- Upper bar of a walking leg. It swings 53 degrees about a fixed hip, carries the knee, and is driven through a third pivot.
- From the hip: knee at 94 mm; drive pivot at 56 mm, and 40 mm from the knee.
- Each neighbour has an eye in the middle plane: 22 mm thick at the hip, 14 mm at the other two. A 10 mm journal stands out 7.1 mm from each side of every eye.
- Bushes for the journals: 12 mm outside, 6 mm long including a 1 mm outer flange, good for 80 MPa.
- A plate lies 11 mm above the hip axis.
- Ground load: 900 N up and 450 N sideways. The hip is 256 mm above ground, the drive pivot about 200, the knee 163.
- Grit and dust; yearly need 480.

With an eye in the middle of every joint, the thigh is a fork at all three. The cheeks are 5.5 mm thick. It is 34 mm wide with a 23 mm gap at the hip, and 26 mm with a 15 mm gap below, so each eye has 0.5 mm free on either side.

The sideways load makes 450 x 0.256 = 115 N m at the hip. Bushes 30 mm apart see 3.8 kN from it and 450 N from the weight, or 71 MPa, below their 80.

Solid webs between the gaps tie the cheeks together. The weakest section crosses the drive pivot, where the 12 mm bores leave 7 mm of each 19 mm cheek: 90 N m / 637 mm³ = 141 MPa. Milled 7075-T6 has ample reserve there.

The eyes have a 9.5 mm radius and pass 1.5 mm under the plate. A large fillet fills the bend at the drive pivot.

CAD program (CadQuery, mm):

```python
"""Thigh."""

from math import acos, atan2, cos, degrees, hypot, radians, sin
import cadquery as cq

LEAD_IN = 0.3
HB, HK, BK = 56, 94, 40
FORK_T = 26
FORK_GAP = 15
FORK_R = 3
HIP_T = 34
HIP_GAP = 23
HIP_SLOT = (-15, 13.5)
HIP_L = 20
HIP_R = 4
FORK_EYE_R = 9.5
BUSH_D = 12
THIGH_SLOTS = [(27, 69), (79, 109)]


def polar(r, angle, about=(0, 0)):
    return about[0] + r * cos(radians(angle)), about[1] + r * sin(radians(angle))


def heading(a, b):
    return degrees(atan2(b[1] - a[1], b[0] - a[0]))


def meet(a, to_a, b, to_b, side):
    """The point at these distances from a and b, left (1) or right (-1) of the way from a to b."""
    d = hypot(b[0] - a[0], b[1] - a[1])
    return polar(to_a, heading(a, b) + side * degrees(acos((to_a**2 + d**2 - to_b**2) / (2 * to_a * d))), a)


THIGH_K, THIGH_B = (HK, 0), meet((0, 0), HB, (HK, 0), BK, -1)


def fork_slots(slots, gap=FORK_GAP):
    """The gaps between a fork's two cheeks, seen from its edge."""
    gaps = cq.Workplane("XY")
    for x0, x1 in slots:
        gaps = gaps.add(
            cq.Workplane("XY").box(x1 - x0, 60, gap).edges("|Y").fillet(FORK_R).translate(((x0 + x1) / 2, 0, 0))
        )
    return gaps


def link(a, b):
    """A bar with round ends about a and b."""
    return (
        cq.Workplane("XY")
        .center((a[0] + b[0]) / 2, (a[1] + b[1]) / 2)
        .slot2D(hypot(b[0] - a[0], b[1] - a[1]) + 2 * FORK_EYE_R, 2 * FORK_EYE_R, heading(a, b))
        .extrude(HIP_T / 2, both=True)
    )


bores = (
    cq.Workplane("XY")
    .pushPoints([(0, 0), THIGH_B, THIGH_K])
    .circle(BUSH_D / 2)
    .extrude(HIP_T / 2, both=True)
)
relief = cq.Workplane("XY").box(HK, 60, FORK_T).edges("|Y").fillet(HIP_R)

part = (
    link((0, 0), THIGH_B)
    .union(link(THIGH_B, THIGH_K))
    .edges("|Z")
    .edges(cq.selectors.NearestToPointSelector((THIGH_B[0], 0, 0)))
    .fillet(30)
    .cut(bores)
)
for z in (FORK_T, -FORK_T):  # narrower below the hip
    part = part.cut(relief.translate((HIP_L + HK / 2, 0, z)))

result = (
    part.edges("%CIRCLE")
    .filter(lambda e: abs(2 * e.radius() - BUSH_D) < 1e-3)
    .chamfer(LEAD_IN)
    .cut(fork_slots([HIP_SLOT], HIP_GAP))
    .cut(fork_slots(THIGH_SLOTS))
)
```
